A prosthetic index finger ends in a soft sleeve, and this is the stiff core inside it. Measure from the last joint's pin: Z to the tip, Y to the back, X across.

- It fits on a steel tang 4 mm wide and 3.8 mm deep, centred at Y 2.7 and ending at Z 17.9. A 2.01 x 8 mm pin crosses both at Y 2.7, Z 16. Below Z 9.2 the steel also fills the space in front of the tang, 4 mm wide. A 1.6 mm fillet joins the two.
- The neighbouring segment stays at least 0.2 mm short of a plane 5.1 mm from the pin, whose normal leans 31° to the back. The core stays beyond that plane.
- The silicone sleeve ends at Z 41 and is 11.5 mm wide near its tip. It needs at least 1 mm of rubber all round, and must not pull off in use.
- Load: 56 N on the pad at Z 36.
- 200 a year.

The core passes the pad's load to the tang and must keep hold of a stretched sleeve. Sintered PA12 suits it: the shape is rounded all over and hollow at the foot, and 200 a year doesn't pay for a mould.

A sintered pocket is too rough for a close fit on steel. I leave 0.25 mm round the tang and add narrow ribs, drawn to the tang's own size, that centre it. Where sintering leaves them proud, they crush as it goes in. Epoxy fills the rest and spreads the load along the tang. The cross pin's hole is reamed to 2.07 mm, and the pin stops the core from pulling off if the glue lets go.

The core ends at Z 38, so 3 mm of silicone lies over the tip. At Z 23 it has a waist about 0.5 mm deep all round, into which the sleeve sinks. The foot is cut on the slanted plane to match the neighbouring segment.

CAD program (FreeCAD, mm):

```python
"""Index fingertip."""

import math
import FreeCAD as App
import Part
from FreeCAD import Vector

OUTER = 41  # last joint's pin to the sleeve's tip
MIDDLE_POSE = 31
SEAM = 5.1  # last joint's pin to the core's foot
FORK_W = 4
TANG_AT = (2.7, 16)
TANG_R = 1.9
WAIST_Z = 23
WAIST = 0.5
PRINT_GAP = 0.25
LINK_EYE = 2.05
SIDES = (1, -1)


def polar(radius, degrees):
    return radius * math.cos(math.radians(degrees)), radius * math.sin(math.radians(degrees))


def box(x, y, z):
    """A block between pairs of coordinates; one number is a width about zero."""
    spans = [sorted(v) if isinstance(v, tuple) else (-v / 2, v / 2) for v in (x, y, z)]
    return Part.makeBox(*(b - a for a, b in spans), Vector(*(a for a, _ in spans)))


def rod(d, start, end):
    way = Vector(*end) - Vector(*start)
    return Part.makeCylinder(d / 2, way.Length, Vector(*start), way)


def section(z, x0, x1, y0, y1, front, back):
    """A closed outline at height z; a fullness of 2 is an ellipse, 4 nearly square."""
    points = []
    for step in range(24):
        c, s = polar(1, 60 + 15 * step)
        n = back if s > 0 else front
        r = (abs(c) ** n + abs(s) ** n) ** (-1 / n)
        points.append(Vector((x0 + x1 + (x1 - x0) * r * c) / 2, (y0 + y1 + (y1 - y0) * r * s) / 2, z))
    curve = Part.BSplineCurve()
    curve.interpolate(Points=points, PeriodicFlag=True, Parameters=[float(i) for i in range(25)])
    return Part.Wire([curve.toShape()])


def dome(row, depth):
    """Rows that close an end over depth."""
    z, x0, x1, y0, y1, *fullness = row
    x, y = (x0 + x1) / 2, (y0 + y1) / 2
    turns = [polar(1, angle) for angle in range(6, 91, 14)]
    return [(z + depth * (1 - c), x + (x0 - x) * s, x + (x1 - x) * s, y + (y0 - y) * s, y + (y1 - y) * s, *fullness) for c, s in turns]


def even(rows, count):
    """Rows at even steps, on curves that pass through the given ones without overshoot."""
    steps = [math.hypot(b[0] - a[0], max(abs(v - u) for u, v in zip(a[1:5], b[1:5]))) for a, b in zip(rows, rows[1:])]
    rates = [[(v - u) / h for u, v in zip(a, b)] for a, b, h in zip(rows, rows[1:], steps)]
    slopes = [rates[0], *([2 * p * q / (p + q) if p * q > 0 else 0 for p, q in zip(a, b)] for a, b in zip(rates, rates[1:])), rates[-1]]
    out = []
    for i in range(count):
        s, k = i * sum(steps) / (count - 1), 0
        while k < len(steps) - 1 and s > steps[k]:
            s, k = s - steps[k], k + 1
        t, h = s / steps[k], steps[k]
        out.append([(1 + 2 * t) * (1 - t) ** 2 * a + t * (1 - t) ** 2 * h * p + t * t * (3 - 2 * t) * b + t * t * (t - 1) * h * q
                    for a, b, p, q in zip(rows[k], rows[k + 1], slopes[k], slopes[k + 1])])
    return out


def body(rows, count, end):
    """A smooth solid through rows; end is the depth of the domed end."""
    rows = rows[:-1] + dome(rows[-1], -end)[::-1]
    return Part.makeLoft([section(*r) for r in even(rows, count)], True, False, False, 8)


def core_body():
    waist = [(WAIST_Z + step, sink - 3.9, 3.9 - sink, sink - 0.7, 6.5 - sink, 2.8, 2.8) for step, sink in ((-3, 0), (0, WAIST), (3, 0))]
    return body([(-4, -5.2, 5.2, -2.4, 7.8, 2.5, 2.5), *waist, (OUTER - 3, -3.3, 3.3, 0.2, 5.8, 2.2, 2.2)], 32, end=3)


OUTER_FOOT = App.Placement(
    Vector(0, *polar(SEAM, 90 - MIDDLE_POSE)),
    App.Rotation(Vector(0, 0, 1), Vector(0, *polar(1, 90 - MIDDLE_POSE))),
)


def fork_room():
    """The room that the tang, and the steel in front of it, take in the core and its sleeve."""
    front, back = (TANG_AT[0] + way * (TANG_R + PRINT_GAP) for way in (-1, 1))
    side = [(-8, -5), (back, -5), (back, 18.3), (front, 18.3), (front, 11), (front - 1.4, 9.6), (-8, 9.6)]
    points = [Vector(-FORK_W / 2 - PRINT_GAP, y, z) for y, z in side]
    return Part.Face(Part.makePolygon(points + points[:1])).extrude(Vector(FORK_W + 2 * PRINT_GAP, 0, 0))


# under the sleeve
above_foot = box(100, 100, (0, 60))
above_foot.Placement = OUTER_FOOT * above_foot.Placement
core = core_body().common(above_foot)
core = core.cut(fork_room())

# crush ribs centre the tang, and epoxy fills the gap between them
ribs = [box((way * FORK_W / 2, way * (FORK_W / 2 + 0.4)), 1.2, (6, TANG_AT[1] - 2)) for way in SIDES]
ribs += [box(1.2, (way * TANG_R, way * (TANG_R + 0.4)), (start, TANG_AT[1])) for way, start in zip(SIDES, (5, 11.5))]
core = core.multiFuse([rib.translated(Vector(0, TANG_AT[0], 0)) for rib in ribs]).removeSplitter()

core = core.cut(rod(LINK_EYE, (-8, *TANG_AT), (8, *TANG_AT)))

result = core
Part.show(result)
```
